- Cabinet doors, 16 to 30 mm thick, are pushed against this straight edge on a boring machine's table.
- Datum: table surface and middle of its length of 1,700 mm.
- Held only at its ends, from below, by one M8 screw each at ±867.5 mm. Their sliding nuts are 13 wide, 15 long and 5 mm high. The end brackets reach out to ±881 mm.
- Two door stops slide along its top and clamp anywhere. Each has a tongue 8 mm wide and 1.2 mm high, and an M6 nut 13 wide, 15 long and 10 mm high.
- A rule 8 mm wide lies on top, in front of the stops, which are 22 mm wide.
- Carriages and their pointers pass over it, 46 mm above the table.
- One person shifts it by hand.
- Push from a door: 100 N, mostly near one end.
- Chipboard dust; 300 a year.

Stops that clamp anywhere call for a slot along the whole length, and a slotted aluminium section has it already. The fence is a 1,750 mm length sawn from extruded 6063-T6, 40 x 40 mm. At about 2 kg, one person moves it easily.

Its height of 40 mm is more than the thickest door and passes under the carriages. Each slot has a mouth of 8.4 mm, which guides the stops' 8 mm tongues. Inside it is 14 mm wide and 10.2 mm deep under the lips, so the 10 mm nut just fits. The lower slot takes the M8 nuts, and the length covers them fully at both ends.

Beside the stops, 9 mm of the top is left for the rule.

The weak point is the middle. With ends free to turn, 100 N there bows it by 100 x 1,735³ / (48 x 69,000 x 64,500) = 2.4 mm. Doors are pushed home near an end, where it gives far less, so I accept that.

The part in build123d (millimetres):

```python
"""Fence. It lies along y, with z up; the origin is the middle of its length and section, 20 mm above the table."""

from build123d import *

FENCE = 40
FENCE_L = 1750
SLOT_MOUTH = 8.4
SLOT_W = 14
SLOT_LIP = 1.6
SLOT_DEEP = 11.8
CELL_W, CELL_PITCH = 10.2, 27  # the section's hollow corners
FENCE_CORE_W, FENCE_CORE_D = 11.4, 12.8

with BuildPart() as fence:
    with BuildSketch(Plane.XZ):
        RectangleRounded(FENCE, FENCE, 1)
        with GridLocations(CELL_PITCH, CELL_PITCH, 2, 2):
            RectangleRounded(CELL_W, CELL_W, 0.5, mode=Mode.SUBTRACT)
        RectangleRounded(FENCE_CORE_W, FENCE_CORE_W, 1, mode=Mode.SUBTRACT)
        Circle(FENCE_CORE_D / 2, mode=Mode.SUBTRACT)
        with PolarLocations((FENCE - SLOT_DEEP - SLOT_LIP) / 2, 4):
            RectangleRounded(SLOT_DEEP - SLOT_LIP, SLOT_W, 0.5, mode=Mode.SUBTRACT)
        with PolarLocations(FENCE / 2, 4):
            Rectangle(4 * SLOT_LIP, SLOT_MOUTH, mode=Mode.SUBTRACT)
    extrude(amount=FENCE_L / 2, both=True)

result = fence.part
```
